Behind each of the four keyholes by which a drone's battery hangs, the pack would be open to rain; this piece closes the hole from inside and still leaves room for the stud's head. From the stud's home position on the inner face of the keyhole's pad (x forward along the slide, z up, mm), the pad runs from x = -5 to 9.5 and is 9.4 wide at its root, with round corners, and its draft takes 0.11 off every side by the time it reaches this face; the head is 6.4 across, reaches down to z = -1.9 and travels from x = 0 to 5, where it should be stopped so that the pack drops off cleanly. The cells start at z = -7.9 and swell with age. The pack's lid is flame-retardant PC-ABS, and 40,000 of these are needed a year.

It is a small cup, bonded by its rim to the pad, so I mould it in the lid's own PC-ABS V0: one adhesive suits both and the pack's fire rating has no gap. At 40,000 a year it belongs in a tool with several cavities.

Inside it is 2.5 mm deep, which leaves 0.6 mm under the stud's head. The cavity is 7 mm wide and guides the 6.4 mm head with 0.3 mm on either side. At the entry end it reaches x = 8.3, and the head's edge comes to 8.2 there, so the end wall stops the pack just where the head faces its hole. At the home end 0.6 mm stays free, so the cap never takes the load of a pack pushed home.

Walls and floor are 1 mm. The outside is 0.2 mm smaller than the pad's root all round, but only 0.09 mm smaller than its face. That ledge is too narrow to hold squeezed-out adhesive, which may run onto the pad's flank and does no harm there. The cap ends at z = -3.5 and leaves the cells 4.4 mm to swell. The 1.5 degrees of draft let it drop from a plain two-part tool.

The model, in FreeCAD:

```python
"""Keyhole cap."""

import math
import FreeCAD as App
import Part
from FreeCAD import Vector

BATTERY_SLIDE = 5
KEYHOLE_PLAN = [(-5, -4.7), (BATTERY_SLIDE + 4.5, -4.7), (BATTERY_SLIDE + 4.5, 4.7), (-5, 4.7)]


def tan(angle):
    return math.tan(math.radians(angle))


def ring(plan, z=0, r=3, inset=0):
    """The outline at height z, drawn in by inset, with round corners."""
    (x0, y0), (x1, y1) = plan[0], plan[2]
    radius = r - inset
    centres = [(x0 + r, y0 + r), (x1 - r, y0 + r), (x1 - r, y1 - r), (x0 + r, y1 - r)]
    arcs = []
    for k, (x, y) in enumerate(centres):
        angles = [math.radians(180 + 90 * k + turn) for turn in (0, 45, 90)]
        arcs.append([Vector(x + radius * math.cos(a), y + radius * math.sin(a), z) for a in angles])
    edges = []
    for k in range(4):
        edges.append(Part.Arc(*arcs[k]).toShape())
        edges.append(Part.LineSegment(arcs[k][2], arcs[(k + 1) % 4][0]).toShape())
    return Part.Wire(edges)


def slab(plan, z0, z1, r=1, draft=0, inset=0):
    """The outline raised from z0 to z1, narrowing by its draft."""
    return Part.makeLoft([ring(plan, z0, r, inset), ring(plan, z1, r, inset + abs(z1 - z0) * tan(draft))], True, True)


cap = slab(KEYHOLE_PLAN, 0, -3.5, r=4, draft=1.5, inset=0.2)
cap = cap.cut(slab(KEYHOLE_PLAN, 0.1, -2.5, r=4, draft=1.5, inset=1.2))

result = cap
Part.show(result)
```
